- Foot for an action camera on the roof of a quadcopter, tilted by hand and locked with an M5 screw.
- Datum: the middle of the foot, on the roof's top face, in mm.
- Roof: 2 thick, four M2 holes at (±7.8, ±10.6). M2 x 8 cap screws, heads 3.8 across, enter from above; nuts sit below.
- Camera: two fingers, each 3 thick with ends rounded to 7.5 radius, centred 3.1 either side of the middle. The M5 screw runs crosswise through them.
- The M5 nut, 8 across flats, must not turn while the screw is tightened.
- Camera mass 0.15 kg. It is the highest thing on the aircraft and gets knocked.
- Total height is limited to 25 by the carrying case.
- Annual quantity 300.

The camera's two fingers call for three prongs. The middle one is 2.9 mm and the gaps are 3.3 mm, so the fingers slide in with 0.3 mm to spare and the screw pulls the stack tight.

The foot is 3 mm thick. The M5 axis lies 10.8 mm up, so a finger end of 7.5 mm radius clears the foot by 0.3 mm. The top comes to 18.3 mm.

A knock bends the prongs at their roots, which is where a print splits if its layers lie flat. I print the piece in nylon on its side, so the layers run up the prongs.

One outer prong has a hexagonal seat, 8.4 mm across flats and 1.6 mm deep, that keeps the nut from turning. The prongs are 15 mm long, which leaves 1.2 mm beside each M2 head. Rounded lugs surround the four screws.

The part in FreeCAD (millimetres):

```python
"""Action camera base."""

import math

import FreeCAD as App
import Part
from FreeCAD import Vector

M2_HOLE = 2.2
ACTION_SCREWS = (15.6, 21.2)
FOOT_T, LUG_R, FOOT_L = 3, 2.8, 22
PRONGS_W, PRONG_T, PRONG_GAP, PRONG_R, PRONG_Z, PRONG_HOLE = 16.6, 2.9, 3.3, 7.5, 10.8, 5.3
PRONG_NUT_AF, PRONG_NUT_DEPTH = 8.4, 1.6  # seat of an M5 nut


def lug(x):
    """Slot-shaped lug along y, centred on x."""
    y = ACTION_SCREWS[1] / 2
    a, b = Vector(x + LUG_R, -y, 0), Vector(x + LUG_R, y, 0)
    c, d = Vector(x - LUG_R, y, 0), Vector(x - LUG_R, -y, 0)
    wire = Part.Wire([
        Part.LineSegment(a, b).toShape(),
        Part.Arc(b, Vector(x, y + LUG_R, 0), c).toShape(),
        Part.LineSegment(c, d).toShape(),
        Part.Arc(d, Vector(x, -y - LUG_R, 0), a).toShape(),
    ])
    return Part.Face(wire).extrude(Vector(0, 0, FOOT_T))


# Foot
sx, sy = ACTION_SCREWS[0] / 2, ACTION_SCREWS[1] / 2
foot = Part.makeBox(2 * sx, FOOT_L, FOOT_T, Vector(-sx, -FOOT_L / 2, 0))
foot = foot.multiFuse([lug(-sx), lug(sx)]).removeSplitter()
foot = foot.cut([
    Part.makeCylinder(M2_HOLE / 2, FOOT_T + 2, Vector(x, y, -1))
    for x in (-sx, sx) for y in (-sy, sy)
])

# Prongs
x0 = -PRONGS_W / 2
a, b = Vector(x0, -PRONG_R, PRONG_Z), Vector(x0, -PRONG_R, FOOT_T)
c, d = Vector(x0, PRONG_R, FOOT_T), Vector(x0, PRONG_R, PRONG_Z)
outline = Part.Wire([
    Part.LineSegment(a, b).toShape(),
    Part.LineSegment(b, c).toShape(),
    Part.LineSegment(c, d).toShape(),
    Part.Arc(d, Vector(x0, 0, PRONG_Z + PRONG_R), a).toShape(),
])
prongs = Part.Face(outline).extrude(Vector(PRONGS_W, 0, 0))
prongs = prongs.cut(Part.makeCylinder(
    PRONG_HOLE / 2, PRONGS_W + 2, Vector(x0 - 1, 0, PRONG_Z), Vector(1, 0, 0)))

for x in (-(PRONG_T + PRONG_GAP) / 2, (PRONG_T + PRONG_GAP) / 2):
    prongs = prongs.cut(Part.makeBox(
        PRONG_GAP, 2 * PRONG_R + 2, 3 * PRONG_R,
        Vector(x - PRONG_GAP / 2, -PRONG_R - 1, FOOT_T - 1)))

nut_r = PRONG_NUT_AF / 2 / math.cos(math.pi / 6)
nut_points = [
    Vector(PRONGS_W / 2 - PRONG_NUT_DEPTH,
           nut_r * math.cos(i * math.pi / 3),
           PRONG_Z + nut_r * math.sin(i * math.pi / 3))
    for i in range(6)
]
nut = Part.Face(Part.makePolygon(nut_points + nut_points[:1]))
prongs = prongs.cut(nut.extrude(Vector(PRONG_NUT_DEPTH + 1, 0, 0)))

result = foot.multiFuse(prongs.Solids).removeSplitter()
Part.show(result)
```
